- Carries and drives one overhung wheel of a heavy carrier.
- Datum: the wheel's middle plane; distances run inboard along the axis.
- The wheel is two discs that meet at 0, each with a 156 mm bore. Both must be centred. The inner one ends at 112 and is clamped there by six M16 studs on a 200 mm circle.
- Two taper roller bearings with a 90 mm bore sit at 166 to 198 and 232 to 264, set by an M90 x 2 nut with a tab washer. The housing begins at 150. A separate seal sleeve fills the space before the first bearing.
- A gearbox with an 80 mm hollow output takes the shaft up to 378, with two 22 x 14 x 80 keys.
- Wheel load 29.4 kN, up to 84 mm outboard of the datum; side thrust up to 5.2 kN at the floor, 287.5 mm below the axis; torque 720 Nm, peaks of 1,500 Nm.
- Yearly need: 96.

The load sits far outside the bearings, so bending rules. At the first bearing it is 29.4 kN x (84 + 166) mm = 7.4 kNm, and the side thrust adds 5.2 kN x 287.5 mm = 1.5 kNm, which makes 124 MPa in a 90 mm shaft. It reverses with every turn, so I choose quenched and tempered 42CrMo4, turned from bar in one piece with its flange.

The flange is 248 mm across and 25 mm thick, all of it thread for the studs. It ends at 137, clear of the housing. An 8 mm fillet leads from it into the shaft, since a sharp corner there would start a crack. The seal sleeve has to bridge that fillet.

Outboard, a 155.8 mm spigot runs through the inner disc and 15 mm into the outer one, so it centres both. Inboard come the ground bearing seat, the M90 x 2 thread with a slot for the tab washer, and an 80 mm stub. Its two keyways lie opposite each other, so at peak torque each key takes 1,500 / 0.04 / 2 = 19 kN.

The model, in FreeCAD:

```python
"""Hub shaft."""

import math
import FreeCAD as App
import Part
from FreeCAD import Vector

HUB_FACE = 112
HUB_BORE = 156
HUB_D = 248
STUD_CIRCLE = 200
FLANGE_TO, HUB_BEARING, HUB_BEARINGS_AT = 137, (90, 140, 32, 24), (166, 232)  # 32018 X
FLANGE_FILLET = 8
NUT_AT = HUB_BEARINGS_AT[1] + HUB_BEARING[2]
TAB_SLOT = (10, 0, 36)
TAB_SLOT_AT = 277
TAB_DEPTH = 3.5
STUB_D, STUB_TO, HUB_KEY, HUB_KEY_AT, HUB_KEY_DEPTH = 80, 375, (22, 14, 80), 332, 9  # two keys DIN 6885 A: 86 MPa at 1500 N m
TIGHT = 0.03
HALVES = (0, 180)  # the two keyways lie half a turn apart


def circle_of(diameter, count, start=0):
    """Points spaced evenly on a bolt circle."""
    angles = [math.radians(start + 360 * k / count) for k in range(count)]
    return [(diameter / 2 * math.cos(a), diameter / 2 * math.sin(a)) for a in angles]


def stepped(start, *steps, edge=0.5):
    """Radius and z along a row of (diameter, end) steps. Outside corners are chamfered."""
    rows = [(d / 2, z0, z1) for (d, z1), z0 in zip(steps, (start, *(z for _, z in steps)))]
    points = []
    for k, (r, z0, z1) in enumerate(rows):
        for z, other, inward in ((z0, k - 1, 1), (z1, k + 1, -1)):
            drop = r - rows[other][0] if 0 <= other < len(rows) else 2 * edge
            size = min(edge, drop / 2)
            if size > 0:
                points += [(r - size, z), (r, z + inward * size)][::inward]
            else:
                points.append((r, z))
    return points


def half_section(outside):
    """The face that is revolved: between an outside line and the axis."""
    points = [(0, outside[0][1]), *outside, (0, outside[-1][1])]
    points.append(points[0])
    return Part.Face(Part.makePolygon([Vector(r, 0, z) for r, z in points]))


def drill(points, d, top, depth):
    """Flat-bottomed holes, down from the height top."""
    return [Part.makeCylinder(d / 2, depth, Vector(x, y, top - depth)) for x, y in points]


def keyway(key, at, depth, shaft_d):
    """The seat of a round-ended parallel key, on the +x side of a shaft along z."""
    x = shaft_d / 2 - depth
    r = key[0] / 2
    low, high = at - key[2] / 2 + r, at + key[2] / 2 - r
    a, b = Vector(x, -r, low), Vector(x, -r, high)
    c, d = Vector(x, r, high), Vector(x, r, low)
    seat = Part.Wire([
        Part.LineSegment(a, b).toShape(),
        Part.Arc(b, Vector(x, 0, high + r), c).toShape(),
        Part.LineSegment(c, d).toShape(),
        Part.Arc(d, Vector(x, 0, low - r), a).toShape(),
    ])
    return Part.Face(seat).extrude(Vector(20, 0, 0))


STUDS = circle_of(STUD_CIRCLE, 6)
HUB_THREAD = (NUT_AT - 2, NUT_AT + 20)  # M90 x 2
SPIGOT_AT = -15  # its end shows at the bottom of the wheel's bore
HUB_SHAFT = stepped(SPIGOT_AT, (HUB_BORE - 0.2, HUB_FACE), (HUB_D, FLANGE_TO), (HUB_BEARING[0] + TIGHT, HUB_THREAD[1]), (STUB_D, STUB_TO), edge=1.5)

shaft = half_section(HUB_SHAFT).revolve(Vector(0, 0, 0), Vector(0, 0, 1), 360)
root = [
    e for e in shaft.Edges
    if isinstance(e.Curve, Part.Circle)
    and abs(e.Curve.Center.z - FLANGE_TO) < 0.01
    and abs(e.Curve.Radius - (HUB_BEARING[0] + TIGHT) / 2) < 0.01
]
shaft = shaft.makeFillet(FLANGE_FILLET, root)

cuts = drill(STUDS, 16, FLANGE_TO, FLANGE_TO - HUB_FACE)
cuts += drill([(0, 0)], 14, SPIGOT_AT + 20, 20)
for turn in HALVES:
    cuts.append(keyway(HUB_KEY, HUB_KEY_AT, HUB_KEY_DEPTH, STUB_D).rotated(Vector(0, 0, 0), Vector(0, 0, 1), turn))
cuts.append(keyway(TAB_SLOT, TAB_SLOT_AT, TAB_DEPTH, HUB_BEARING[0]))
for tool in cuts:
    shaft = shaft.cut(tool)

result = shaft
Part.show(result)
```
